- A crane hook pulls on this piece to tip a 350 kg slewing ring up from lying flat. The ring's far edge stays on the floor, so the pull starts as half the weight, 1.7 kN, square to the ring's face. Near upright, up to the whole 3.4 kN pulls along the face.
- It sits loose on one M20 bolt that stands up through the ring; a nut on the bolt's end stops it. The bolt's axis is the datum.
- The ring's tooth tips end 50.8 mm outward. The hook needs open air below it.
- Similar bolts stand 69.3 mm to either side.
- Hook tip or shackle pin: up to 25 mm.
- Used in the yard and taken off before the ring is fitted. 300 a year.

The first pull, square to the face, bends the lug about its bolt, so strength per thickness matters. I cut it by laser from tempered 42CrMo4 plate, which yields at 650 MPa or more, then tumble and phosphate it.

The eye is 28 mm, for a 25 mm pin. Its centre is 68 mm from the bolt, so its near edge is at 54 mm, 3 mm outside the tooth tips when the lug points straight out.

The weakest section runs through the 22 mm bolt hole, where 22.9 mm of width is left. In the first pull the hook bears under the strip beyond the eye, 82 to 96 mm from the bolt, so I take the lever to its middle, 89 mm. With 10 mm plate the stress is 1,717 N × 89 mm / (22.9 × 10² / 6 mm³) = 400 MPa, 62% of the yield, so a jerk may raise the pull 1.6 times before the lug yields. With 8 mm it would be 626 MPa, too little in hand for a jerk on the crane.

The outline widens from 45 mm at the bolt to 74 mm just past the eye's centre, with 22 mm corner radii. Half of 74 mm stays well clear of the neighbouring bolts.

CAD program (FreeCAD, mm):

```python
"""Lifting lug."""

import FreeCAD as App
import Part
from FreeCAD import Vector

HOLE_D = 22
LUG_T, LUG_L, LUG_W, LUG_R = 10, 96, 74, 22
EYE_D, EYE_AT = 28, 68

triangle = Part.Face(Part.makePolygon([
    Vector(0, 0, 0),
    Vector(LUG_L - LUG_R, LUG_R - LUG_W / 2, 0),
    Vector(LUG_L - LUG_R, LUG_W / 2 - LUG_R, 0),
    Vector(0, 0, 0),
]))
outline = triangle.makeOffset2D(LUG_R)
lug = outline.extrude(Vector(0, 0, LUG_T))

hole = Part.makeCylinder(HOLE_D / 2, LUG_T + 2, Vector(0, 0, -1))
eye = Part.makeCylinder(EYE_D / 2, LUG_T + 2, Vector(EYE_AT, 0, -1))
lug = lug.cut(hole).cut(eye)

result = lug
Part.show(result)
```
